A centrifuge's motor stands in a 47 mm hole in the deck, and spilt liquid must not run in. Close the gap round it with a piece that needs no tools to fit. Heights are from the deck's upper face at the hole, in mm.

The deck's edge is 2.2 thick, with flat land out to radius 25.6. The motor's bracket has radius 18.5 and its top, whose edge is rounded by 1, is at 3.1. Screw heads reach height 5.7 at radius 10.5. A spinning bell of radius 9.1 comes down through the middle to height 6.9. Bracket, heads and bell can swing 2 sideways and rise by 1, and may touch the piece softly at the bracket, but never at the bell.

The rotor's neck, radius 11.2 to 12.8, ends at height 15.1 and can sink by 1. Expect water, detergent and ethanol. 10,000 a year.

The piece has to seal, snap in and forgive a knock from the bracket, so it is rubber: EPDM, which stands up to water and ethanol, pressed in a two-part mould.

It works like a grommet. A groove 2.2 mm high takes the deck's edge. The lip above reaches radius 25.2 and the bead below reaches 25, so each overlaps the hole's edge by at least 1.5 mm. The bead's lower side slopes, so it pushes in from above, and it strips out of the mould in the same way.

From the lip the wall rises as a cone to height 13.8, which leaves 0.3 mm under the rotor's neck at its lowest. The top opening has radius 11.6: the bell needs 9.1 plus 2 of swing. The top slopes down and outward from the opening, so drops falling from the neck's outer edge run away from the motor. The bracket has about 2.7 mm sideways to the wall, and 2.1 mm when it has risen by 1.

The model, in OpenSCAD:

```openscad
// Motor cover.
// A rubber pedestal that seals the deck's hole; the origin is level with the deck's upper face there.
// Its top falls away from the opening, under the rotor's neck.

$fn = 180;

WALL = 2.2;
COLLAR_Z = 59.2;  // the deck's upper face at the hole
DECK_HOLE_R = 23.5;  // under the motor cover's lip
SEAT_Z = 73;

top = SEAT_Z - COLLAR_Z;
groove = DECK_HOLE_R + 0.3;

// Points of an arc of radius r that rounds the corner p between a and b
function fillet(a, p, b, r, steps = 16) =
    let (
        u = (a - p) / norm(a - p),
        v = (b - p) / norm(b - p),
        half = acos(u * v) / 2,
        centre = p + (u + v) / norm(u + v) * r / sin(half),
        start = p + u * r / tan(half) - centre,
        from = atan2(start[1], start[0]),
        sweep = (180 - 2 * half) * sign(u[1] * v[0] - u[0] * v[1])
    )
    [for (i = [0 : steps])
        let (t = from + sweep * i / steps)
        centre + r * [cos(t), sin(t)]];

module profile() {
    polygon([
        [11.6, top],
        each fillet([11.6, top], [17, top - 0.3], [25.2, 0.3], 6),
        [25.2, 0.3], [25.2, 0],
        // groove and bead, buttoned into the hole
        [groove, 0], [groove, -WALL], [25, -WALL], [25, -2.8], [23, -4.6], [21.4, -4.6],
        [21.3, 2.3],
        each fillet([21.3, 2.3], [15.8, top - 2.3], [11.6, top - 2], 4),
        [11.6, top - 2]
    ]);
}

module motor_cover() {
    rotate_extrude() profile();
}

motor_cover();
```
